Just before a shear's sloped blade touches the sheet, this bar must land on it and stop it tipping; it hangs 2.5 mm above the table and is also the finger guard, so the opening under it may be 6 mm at most. Two M5 studs, 100 mm apart, carry it, and 9.5 mm springs round them, starting 5.5 mm above its sole, press with up to 67 N each, while a bracket overhead closes to 11.8 mm above the sole. From the middle of the studs' line, the table's rear edge is 8 mm back and the fence's face 86 mm to the left; the fence turns up to 60 degrees to the right about a point 92 mm left and 2 mm back, its face 6 mm from that point. Sheet is up to 160 mm wide, the workshop is dry, and we build 1,000 shears a year.

Holding strip right beside the fence calls for a long bar, but a swung fence would hit its front corner. So the bar is 166 mm long at the back, where it ends 3 mm from the fence, and tapers to 122 mm at the front. With the fence at 60 degrees the tapered end still clears it by about 0.7 mm.

The bar is milled from S235, 16 mm wide and 10.5 mm thick, which fits under the closing bracket. A narrow strip in the middle is the worst case for bending: 67 x 50 = 3,350 N mm, and 3,350 / (16 x 10.5² / 6) = 11 MPa. It bends only about 0.01 mm, so it grips evenly.

Each spring sits in a 10 mm seat, 5 mm deep, which keeps it centred. Below that 5.5 mm is left for the stud's thread.

A 0.8 mm chamfer under the front edge leads the sheet in. It opens the entry to 3.3 mm, still well under 6. The bar is blackened.

The model, in OpenSCAD:

```openscad
// Clamp bar.

$fn = 96;

STUD_Y = 50;
STUD_D = 5;
CLAMP_T = 10.5;
CLAMP_W = 16;
CLAMP_L = 166;
CLAMP_FRONT = 122;
CLAMP_END = 3.5;
CLAMP_EDGE = 2.5;
CLAMP_LEAD = 0.8;
SEAT_D = 10;
CLAMP_SEAT = 5;
SIDES = [-1, 1];
eps = 0.01;

// bar outline, drawn in by inset on every side but the straight back at +x
module outline(inset = 0) {
    half = [
        [CLAMP_W / 2 + inset, CLAMP_L / 2],
        [CLAMP_W / 2 - CLAMP_END, CLAMP_L / 2],
        [-CLAMP_W / 2, CLAMP_FRONT / 2]
    ];
    offset(delta = -inset)
        polygon(concat(half, [for (i = [2:-1:0]) [half[i][0], -half[i][1]]]));
}

module bar() {
    hull() {
        // the lower chamfer leads the sheet in
        linear_extrude(eps)
            outline(CLAMP_LEAD);
        translate([0, 0, CLAMP_LEAD])
            linear_extrude(CLAMP_T - CLAMP_LEAD - CLAMP_EDGE)
                outline();
        translate([0, 0, CLAMP_T - eps])
            linear_extrude(eps)
                outline(CLAMP_EDGE);
    }
}

module stud_hole() {
    translate([0, 0, -eps])
        cylinder(d = STUD_D, h = CLAMP_T + 2 * eps);
    translate([0, 0, CLAMP_T - CLAMP_SEAT])
        cylinder(d = SEAT_D, h = CLAMP_SEAT + eps);
}

difference() {
    bar();
    for (s = SIDES)
        translate([0, s * STUD_Y, 0])
            stud_hole();
}
```
